Two fans on the roof of a film slitter's electrical cabinet, 1.34 m above the floor and within the operator's reach, each need a guard that keeps fingers out and lets 300 m³/h of air through; that makes 60 guards a year. Measured from the fan's axis, the guard lies on a frame 215 mm square and is held by 4.2 mm screws on a 176 mm square; the air passage is 170 mm across with a 60 mm motor hub in its middle, and the blades turn 32 mm below the frame's top.

Fingers and air set opposite limits, so the openings are narrow but many. Six rings of slots, each 6 mm wide, lie 10 mm apart, which leaves bars of 4 mm. A finger doesn't pass a 6 mm slot, and the blades are another 32 mm below.

The slots add up to about 114 cm². At 300 m³/h the air then leaves at 0.083 / 0.0114 = 7.3 m/s.

The outermost slots end at 166 mm across, inside the 170 mm passage. The middle 54 mm stay closed, because the motor hub blocks the air there anyway. Four spokes, about 6 mm wide, tie the rings together.

The plate is 200 mm square, so it stays within the fan's frame and leaves 12 mm from the screw holes' centres to the edges. Those holes are 4.5 mm. It is laser cut from 2 mm DC01, which makes all the slots without a press tool, and powder coated.

The model, in build123d:

```python
"""Fan grille. Rings of slots between four spokes."""

import math
from build123d import *

CLEAR = {4: 4.5, 5: 5.5, 6: 6.6, 8: 9, 10: 11, 12: 13.5, 16: 17.5, 20: 22}  # ISO 273
SHEET = 2
FAN_GRILLE = 200
ROOF_FAN_HOLE = 180
ROOF_FAN_SCREWS = 176
GRILLE_SLOT = 6


def polar(r, angle, about=(0, 0)):
    return about[0] + r * math.cos(math.radians(angle)), about[1] + r * math.sin(math.radians(angle))


def corners(w, h=None, about=(0, 0), turn=0):
    h = w if h is None else h
    return [polar(v * h / 2, turn + 90, polar(u * w / 2, turn, about)) for u in (-1, 1) for v in (-1, 1)]


def middle(span):
    return (span[0] + span[1]) / 2


def length(span):
    return span[1] - span[0]


def outline(points):
    """A closed sketch through (x, y) or (x, y, corner radius)."""
    marks = []
    for before, here, after in zip(points[-1:] + points[:-1], points, points[1:] + points[:1]):
        at = Vector(*here[:2])
        if len(here) == 2:
            marks.append([at])
            continue
        a, b = (Vector(*before[:2]) - at).normalized(), (Vector(*after[:2]) - at).normalized()
        half = math.acos(a.dot(b)) / 2
        leg = here[2] / math.tan(half)
        marks.append([at + a * leg, at + (a + b).normalized() * (here[2] / math.sin(half) - here[2]), at + b * leg])
    with BuildSketch() as sketch:
        with BuildLine():
            for mark, following in zip(marks, marks[1:] + marks[:1]):
                if len(mark) == 3:
                    ThreePointArc(*mark)
                if (mark[-1] - following[0]).length > 1e-6:
                    Line(mark[-1], following[0])
        make_face()
    return sketch.sketch


def boss(d, z, points=((0, 0),), mode=Mode.ADD):
    with Locations(*[(x, y, middle(z)) for x, y in points]):
        Cylinder(d / 2, abs(length(z)), mode=mode)


def drill(d, z, points=((0, 0),)):
    boss(d, z, points, Mode.SUBTRACT)


def plate(w, h, t, r=0, z=0, about=(0, 0), mode=Mode.ADD):
    a, b, d, c = corners(w, h, about)
    extrude(Plane.XY.offset(z) * outline([(*p, r) if r else p for p in (a, d, c, b)]), amount=t, dir=(0, 0, 1), mode=mode)


with BuildPart() as grille:
    plate(FAN_GRILLE, FAN_GRILLE, SHEET, 10)
    drill(CLEAR[4], (0, SHEET), corners(ROOF_FAN_SCREWS))
    for r in range(30, ROOF_FAN_HOLE // 2, GRILLE_SLOT + 4):
        spoke = math.degrees(GRILLE_SLOT / r)
        with BuildSketch():
            for start in range(0, 360, 90):
                SlotArc(CenterArc((0, 0), r, start + spoke, 90 - 2 * spoke), GRILLE_SLOT)
        extrude(amount=SHEET, mode=Mode.SUBTRACT)

result = grille.part
```
